- Four of these arms stick out from a robot's pedestal and carry the pockets by which a forklift lifts it. The machine weighs 1,980 kg.
- Distances run outward from the pedestal's centre plane.
- Seat: a flat boss, 64 mm wide, from 132 to 243 mm, with M16 threads at 150 and 225 mm.
- Pocket: a steel box 180 mm wide and 100 mm long, standing on top, centred at 478 mm.
- An M20 lifting eyebolt must stand between seat and pocket.
- Load: 10 kN upward at the pocket. That is a quarter of the weight, doubled for an uneven lift.
- Painted machine, indoor use; 3,200 a year.

The fork lifts the pocket and bends the bar up about its outer screw: 10,000 N × (478 − 225) mm = 2.53 kN m. A bar 100 mm wide and 25 mm thick has 8,594 mm³ left beside the 17.5 mm screw hole, which gives 294 MPa. S355 carries that at this thickness; S235 would yield, and so would a 20 mm bar of S355.

The width equals the pocket's length, so the pocket can be welded along its whole edge. The bar runs from 126 to 575 mm, past the pocket's outer side.

A flat bar with rounded corners is quickest to laser cut from plate. The two screw holes are then drilled, and an M20 thread is tapped right through at 295 mm, where the eyebolt clears both the outer screw and the pocket.

CAD program (build123d, mm):

```python
"""Fork bar."""

from collections import namedtuple
from build123d import *

UP = Vector(0, 0, 1)
LEFT = Vector(0, 1, 0)
FRONT = Vector(1, 0, 0)
ORIGIN = Vector(0, 0, 0)
PITCH = {4: 0.7, 5: 0.8, 6: 1, 8: 1.25, 10: 1.5, 12: 1.75, 16: 2, 20: 2.5, 32: 1.5}
TAP_DRILL = {4: 3.3, 5: 4.2, 6: 5, 8: 6.8, 10: 8.5, 12: 10.2, 16: 14, 20: 17.5, 32: 30.5}
CLEARANCE = {4: 4.5, 5: 5.5, 6: 6.6, 8: 9, 10: 11, 12: 13.5, 16: 17.5, 20: 22}
Bore = namedtuple("Bore", "name spots out d depth cored lead paired", defaults=(0, 0, False))  # flat-floored; a seat has a lead-in, and a paired one is finished in line with its mate
Spigot = namedtuple("Spigot", "name spots out d depth outside lead")
Groove = namedtuple("Groove", "name spots out d width bore lead", defaults=(0,))  # with a lead-in: a seat that is bored from behind
Land = namedtuple("Land", "name spots out width height depth")  # a rectangular face, cut down to the spots from that far out
Holes = namedtuple("Holes", "name spots out d depth thread full reamed", defaults=(0, 0, False))
Sheet = namedtuple("Sheet", "thickness corners holes windows flaps", defaults=((), (), ()))  # holes: (x, y, diameter)


def facing(at, out):
    out = Vector(out)
    return Plane(at, x_dir=FRONT if abs(out.X) < 1e-6 else LEFT if abs(out.Y) < 1e-6 else UP.cross(out), z_dir=out)


def grid(xs, ys, zs):
    return [Vector(x, y, z) for x in xs for y in ys for z in zs]


def tapped(name, spots, out, m, full, depth=0):
    return Holes(name, spots, out, TAP_DRILL[m], depth or full + 3 * PITCH[m], m, full)


def tapped_through(name, spots, out, m, wall):
    return tapped(name, spots, out, m, wall + 2.5 * PITCH[m])


def drilled(name, spots, out, m, wall):
    return Holes(name, spots, out, CLEARANCE[m], wall + 1)


FORK_BAR_Y = (126, 575)
FORK_BAR_THICKNESS = 25
FORK_BAR_SCREWS, EYEBOLT_Y = (150, 225), 295
POCKET_LENGTH = 100


def box(a0, a1, b0, b1, radius):
    return [(a0, b0, radius), (a1, b0, radius), (a1, b1, radius), (a0, b1, radius)]


def polygon(corners):
    """A face through (x, y) corners; a third figure rounds that corner."""
    with BuildSketch() as sketch:
        with BuildLine():
            Polyline([p[:2] for p in corners], close=True)
        make_face()
        for radius in {p[2] for p in corners if len(p) > 2 and p[2]}:
            fillet([sketch.vertices().sort_by_distance(p[:2])[0] for p in corners if p[2:] == (radius,)], radius)
    return sketch.sketch


def spun(profile, at=ORIGIN, out=UP):
    """A solid of revolution through (radius, height) corners."""
    with BuildPart() as body:
        with BuildSketch(Plane.XZ):
            add(polygon(profile))
        revolve(axis=Axis.Z)
    return body.part if (at, out) == (ORIGIN, UP) else facing(at, out) * body.part


def cutter(cut):
    """What one machined feature takes away, below its mouth at the origin, or for a land above its face there."""
    if isinstance(cut, Land):
        return block(-cut.width / 2, cut.width / 2, -cut.height / 2, cut.height / 2, 0, cut.depth)
    r = cut.d / 2
    if isinstance(cut, Groove):
        mouth = [(r, cut.lead - cut.width), (r + cut.lead, -cut.width)] if cut.lead else [(r, -cut.width)]
        return spun([(0, 0), (r, 0), *mouth, (0, -cut.width)])
    if isinstance(cut, Spigot):
        return spun([(r - cut.lead, 0), (cut.outside / 2, 0), (cut.outside / 2, -cut.depth), (r, -cut.depth), (r, -cut.lead)])
    if isinstance(cut, Bore):
        mouth = [(r + cut.lead, 0), (r, -cut.lead)] if cut.lead else [(r, 0)]
        return spun([(0, 0), *mouth, (r, -cut.depth), (0, -cut.depth)])
    mouth = [(cut.thread / 2, 0), (cut.thread / 2, -cut.full), (r, -cut.full)] if cut.thread else [(r, 0)]
    return spun([(0, 0), *mouth, (r, -cut.depth), (0, -cut.depth - 0.6 * r)])


def machined(blank, cuts):
    """The blank after its faces, bores and holes are cut."""
    with BuildPart() as piece:
        add(blank, clean=False)
        add([facing(spot, cut.out) * tool for cut, tool in zip(cuts, map(cutter, cuts)) for spot in cut.spots], mode=Mode.SUBTRACT)
    return piece.part


def block(x0, x1, y0, y1, z0, z1, radius=0, along=Axis.Z):
    with BuildPart() as body:
        with Locations((x0, y0, z0)):
            Box(x1 - x0, y1 - y0, z1 - z0, align=Align.MIN)
        if radius:
            fillet(body.edges().filter_by(along), radius)
    return body.part


def blank(corners, holes=(), windows=()):
    """A flat outline, by its corners or its diameter, with its holes and windows."""
    with BuildSketch() as sketch:
        if isinstance(corners, list):
            add(polygon(corners))
        else:
            Circle(corners / 2)
        for x, y, d in holes:
            with Locations((x, y)):
                Circle(d / 2, mode=Mode.SUBTRACT)
        for opening in windows:
            add(polygon(opening), mode=Mode.SUBTRACT)
    return sketch.sketch


def folded(sheet):
    """Cut sheet lying on z = 0. A flap stands to the left of its edge; its corners count along the edge and away from the bend."""
    t = sheet.thickness
    with BuildPart() as piece:
        extrude(blank(sheet.corners, sheet.holes, sheet.windows), amount=t, dir=UP)
        for flap in sheet.flaps:
            start, edge = Vector(flap.start), Vector(flap.end) - Vector(flap.start)
            hinge = Axis(start + UP * 2 * t, edge)
            with BuildSketch(Plane(start, x_dir=edge, z_dir=edge.cross(UP))):
                Rectangle(edge.length, t, align=Align.MIN)
            revolve(axis=hinge, revolution_arc=flap.angle)
            normal = UP.rotate(Axis(ORIGIN, edge), flap.angle)
            with BuildSketch(Plane(hinge.position - normal * 2 * t, x_dir=edge, z_dir=normal)):
                add(blank(flap.corners, flap.holes))
            extrude(amount=t)
    return piece.part


FORK_BAR = Sheet(FORK_BAR_THICKNESS, box(-POCKET_LENGTH / 2, POCKET_LENGTH / 2, *FORK_BAR_Y, 6))
FORK_BAR_CUTS = [drilled("screws", grid((0,), FORK_BAR_SCREWS, (FORK_BAR_THICKNESS,)), UP, 16, FORK_BAR_THICKNESS),
                 tapped_through("eyebolt", [Vector(0, EYEBOLT_Y, FORK_BAR_THICKNESS)], UP, 20, FORK_BAR_THICKNESS)]

result = machined(folded(FORK_BAR), FORK_BAR_CUTS)
```
